A hot-air duct on the ceiling of a food cabinet needs its front closed, except where a heater box blows in. With the origin on the ceiling's upper face at the box's outlet plane and y along the air flow, the box's end is 124 mm wide from z = 48 to 109, with a clear bore of 122 × 59. The duct's hood, of 0.9 mm sheet, starts at the same plane; its outline falls from x = ±68 at z = 110 to ±178 at the ceiling. Air slots in the ceiling fill x = 88 to 162 on both sides from y = 7.5 to 88.5, and 4.2 mm screws come up through the ceiling at x = ±70, y = 7.9. The air may reach 133 °C at a few pascals; 2,000 a year.

At 133 °C and almost no pressure, thin sheet is enough: 0.91 mm 304 stainless, laser cut and folded once.

The plate is a trapezium that fits inside the hood with a seam of 0.2 mm, so it is about 351 mm wide at the bottom, 135 mm at the top and 109 mm high. The seam is left open, as so little pressure drives hardly any air through it.

The opening is 120 × 54 mm with 4 mm corners. It is a little smaller than the box's bore, so the plate overlaps the box's end all round and covers the joint.

One foot, 14 mm deep, turns in under the duct. It is 168 mm wide and ends at x = ±84, 4 mm short of the air slots, with relief cuts at its ends so that the bend doesn't tear the plate. Its two 3.2 mm pilots take tapping screws from below, so the joint needs no nuts inside the duct.

The model, in FreeCAD:

```python
"""Duct front."""

import FreeCAD as App
import Part
from FreeCAD import Vector
from math import atan, sin, tan

T, BEND_R = 0.91, 1  # folded sheet
PILOT = 3.2
FLANGE = 14
SEAM = 0.2
HOUSING = (170, 80, 48)
BOX_W = 124
BOX_H = 60
DUCT_H, DUCT_TOP, DUCT_BASE, DUCT_SCREW = 110, (68, 24), (178, 96), (70, 32)  # top and base: half the width, and the depth
SIDES = (-1, 1)

DUCT_SCREWS = [(s * DUCT_SCREW[0], FLANGE / 2 + T) for s in SIDES]


def duct_slope(k):
    """The angle of the hood's sides (k = 0) or its back."""
    return atan((DUCT_H - T) / (DUCT_BASE[k] - DUCT_TOP[k]))


def prism(points, direction):
    """Extrude the closed outline through the points."""
    return Part.Face(Part.makePolygon(points + points[:1])).extrude(direction)


top, foot, gap = DUCT_H - T - SEAM, 2 * (DUCT_SCREW[0] + FLANGE), 2
slope = duct_slope(0)
toe = DUCT_BASE[0] - (gap - T) / tan(slope) - (T + SEAM) / sin(slope)
brow = toe - (top - gap) / tan(slope)

outline = [(-toe, SEAM), (toe, SEAM), (toe, gap), (brow, top), (-brow, top), (-toe, gap)]
panel = prism([Vector(x, 0, z) for x, z in outline], Vector(0, T, 0))
# relief at the ends of the foot
relief = Part.makeBox(foot + 2 * T, T, 2 * (T + gap), Vector(-foot / 2 - T, 0, -T - gap))

window_w, window_h = BOX_W - 2 * gap, BOX_H - 3 * gap
window_z = HOUSING[2] + BOX_H / 2 - gap / 2
window = Part.makeBox(window_w, T, window_h, Vector(-window_w / 2, 0, window_z - window_h / 2))
window = window.makeFillet(4, [e for e in window.Edges if abs(e.Curve.Direction.y) > 0.5])

profile = [(0, FLANGE), (0, 0), (FLANGE + T, 0), (FLANGE + T, T), (T, T), (T, FLANGE)]
flange = prism([Vector(-foot / 2, y, z) for y, z in profile], Vector(foot, 0, 0))
for corner, radius in ((T, BEND_R), (0, BEND_R + T)):
    bend = [
        e for e in flange.Edges
        if all(abs(v.Y - corner) < 1e-6 and abs(v.Z - corner) < 1e-6 for v in e.Vertexes)
    ]
    flange = flange.makeFillet(radius, bend)

screws = [Part.makeCylinder(PILOT / 2, 4 * T, Vector(x, y, -2 * T)) for x, y in DUCT_SCREWS]

result = panel.cut(relief).cut(window).fuse(flange).cut(screws).removeSplitter()
Part.show(result)
```
